- Holds one of the two main bearings of a robot's shoulder in a sheet frame plate.
- Datum: the plate's inner face, on the joint axis. The plate is 4 mm thick, with a 70 mm bore and four 4.5 mm holes on a radius of 40.2 mm.
- Bearing 6810, 50 × 65 × 7 mm, flush with the datum. It slides in at assembly, when the plate is closed over the shaft.
- Behind its outer ring goes a shim, 61 × 65 mm, nominally 0.3 mm, which sets the end play.
- The 50 mm shaft runs on outward.
- On the plate's outer face lies a fixed cover, 3 mm thick, with a 91 mm opening round the seat.
- From 8 mm outside the datum, a cover turns round the seat with a 92 mm opening; a turning cheek lies at 25 mm.
- Radial load up to 1.3 kN at peak torque.
- 60 a year, for a dry room.

The 4 mm sheet is too thin to hold a 7 mm bearing, so a turned ring of 6061 carries it. Its 70 mm pilot centres it in the plate, and a 90 mm flange, 6 mm thick, lies on the plate's outer face. That leaves 0.5 mm all round to the fixed cover, and 1 mm to the turning one.

The bore is 65.015 mm, so the bearing slides in as the plate closes. At 1.3 kN the pressure is 1,300/(65 × 7) = 2.9 MPa, which aluminium bears.

The bore is 7.31 mm deep: bearing, nominal shim and 0.01 mm of play. Beyond it a lip with a 62 mm bore backs the shim and clears the shaft by 6 mm all round.

Four M4 threads go through the flange. The screws enter from inside the plate, so no head stands toward the turning cheek. Pilot and bearing bore are turned in one chucking, which keeps them concentric.

The part in CadQuery (millimetres):

```python
"""J2 bearing seat."""

import math
import cadquery as cq

EDGE = 0.4
SLIDE = 0.015  # on a seat that slides over a bearing or a dowel (G7)

# 6810 main bearing
D = 65
B = 7

# SHIM: behind each main bearing; chosen from 0.05 to 0.6 to suit the sheet as measured
thick = 0.3
play = 0.01

# J2
sheet = 4
lip = 3
size, count = 4, 4  # seat screws

seat_pilot = D + 5
seat_circle = seat_pilot / 2 + 1.3 * size
seat_radius = math.ceil(seat_circle + size)

top = B + lip
floor = B + thick + play
pilot = seat_pilot / 2
bore = (D + SLIDE) / 2
shoulder = (D - 3) / 2

# (r, z) along the turned outside and back down the bore, with sharp edges broken
profile = [
    (pilot - EDGE, 0),
    (pilot, EDGE),
    (pilot, sheet),
    (seat_radius - EDGE, sheet),
    (seat_radius, sheet + EDGE),
    (seat_radius, top - EDGE),
    (seat_radius - EDGE, top),
    (shoulder + EDGE, top),
    (shoulder, top - EDGE),
    (shoulder, floor + EDGE),
    (shoulder + EDGE, floor),
    (bore, floor),
    (bore, EDGE),
    (bore + EDGE, 0),
]

seat = cq.Workplane("XZ").polyline(profile).close().revolve(360, (0, 0), (0, 1))

# threads at their major diameter, through the flange
result = (
    seat.faces(">Z")
    .workplane(origin=(0, 0, top))
    .polarArray(seat_circle, 180 / count, 360, count)
    .hole(size)
)
```
